Lithium cell blocks stand in an earthed steel case, at up to 205 V. This part insulates them from the case's floor, and an identical one from its lid. 16,000 are needed a year.

Sizes in mm, x from the case's inboard side, y from its front end:

- The blocks and their side barriers cover x = 49.4 to 202.4.
- Gap between the blocks' plastic edges and the steel: 0.6.
- Neighbours on the floor: a contactor and a resistor up to x = 48.5, a side wall at x = 207, a raised pad up to y = 51.4 and a cross wall at y = 480.
- No screws or other fixings come through in this area.
- Test voltage 1,500 V DC. Cells may reach 60 °C, and the material must be flame-retardant.

Only 0.6 mm is free, so this is a film and not a moulding: flame-retardant polycarbonate, 0.5 mm thick. At about 15 kV/mm it stands some 7.5 kV, well above the 1,500 V test, and it keeps its shape at 60 °C.

The outline is a plain rectangle, 155 x 426 mm. It runs from x = 49 to 204, so it reaches past the blocks on both sides and still clears the contactor by 0.5 mm. Lengthwise it runs from y = 52, just behind the raised pad, to y = 478.

With no holes and no handed features, the same piece serves floor and lid. Corners are rounded to 3 mm, so they lift less easily once the film is bonded down. A steel-rule die cuts it in one stroke and costs little.

The model, in CadQuery:

```python
"""Liner. The origin is the middle of the face that is bonded to the steel; LINER_X and LINER_Y give its place in the case."""

import cadquery as cq

LINER_T = 0.5
LINER_X = (49, 204)
LINER_Y = (52, 478)


def span(pair):
    return pair[1] - pair[0]


result = (
    cq.Workplane("XY")
    .box(span(LINER_X), span(LINER_Y), LINER_T, centered=(True, True, False))
    .edges("|Z")
    .fillet(3)
)
```
